Hair and fine dust must be kept out of the plain bearing at the free end of a robot vacuum's roller. The seal for this sits on a 3 mm steel pin that turns with the roller at up to 1,200 rpm, in a gap of 1.0 to 1.2 mm between the roller's end flange, 22 mm across, and a standing acetal bearing block, 8.1 mm square with a 3.15 mm bore. It may drag only lightly, since the roller has about 0.04 N m to spend, and 50,000 are used a year.

A rubber lip would need a smooth, concentric seat and would brake the roller. Felt only has to fill the gap: it catches fibres, gives way to the 0.2 mm of end play and rubs lightly on both faces.

A washer 1 mm thick, as the gap is at its narrowest, is too thin: at the other end of the end play 0.2 mm stands open, and hair and dust can get in. So this one is 1.5 mm thick, in soft felt, which the gap squeezes by 0.3 to 0.5 mm. At some 0.1 N/mm² on the block's face of 56 mm², with a friction of 0.3 and a mean radius of 3.3 mm, that drags by about 0.1 x 56 x 0.3 x 3.3 = 5.5 N mm, a seventh of the roller's 40. The washer's hole is 3 mm and fits closely on the pin, where dust would otherwise creep along. At 10 mm outside it covers the flats of the bearing block and almost reaches its corners, yet stays well inside the roller's flange. The outer edge runs at only π x 0.010 x 20 = 0.6 m/s.

A flat ring without any tight size is cut from sheet on a steel-rule die.

The model, in build123d:

```python
"""Felt washer."""

from build123d import *

def disc(d, x=0, y=0):
    return Face(Wire.make_circle(d / 2, Plane((x, y, 0))))


def pad(sketch, start, end, draft=0, mode=Mode.ADD, on=Plane.XY):
    """Extrudes sketches along their plane's normal; with draft they narrow from start to end."""
    faces = [f for s in (sketch if isinstance(sketch, list) else [sketch]) for f in s.faces()]
    faces = [on.offset(start) * (-f if f.normal_at().Z > 0 else f) for f in faces]
    return extrude(faces, abs(end - start), dir=on.z_dir * (1 if end > start else -1), taper=draft, mode=mode)


with BuildPart() as washer:
    pad(disc(10) - disc(3), 0, 1.5)  # soft felt, drawn free: the gap squeezes it to 1.0 to 1.2

result = washer.part
```
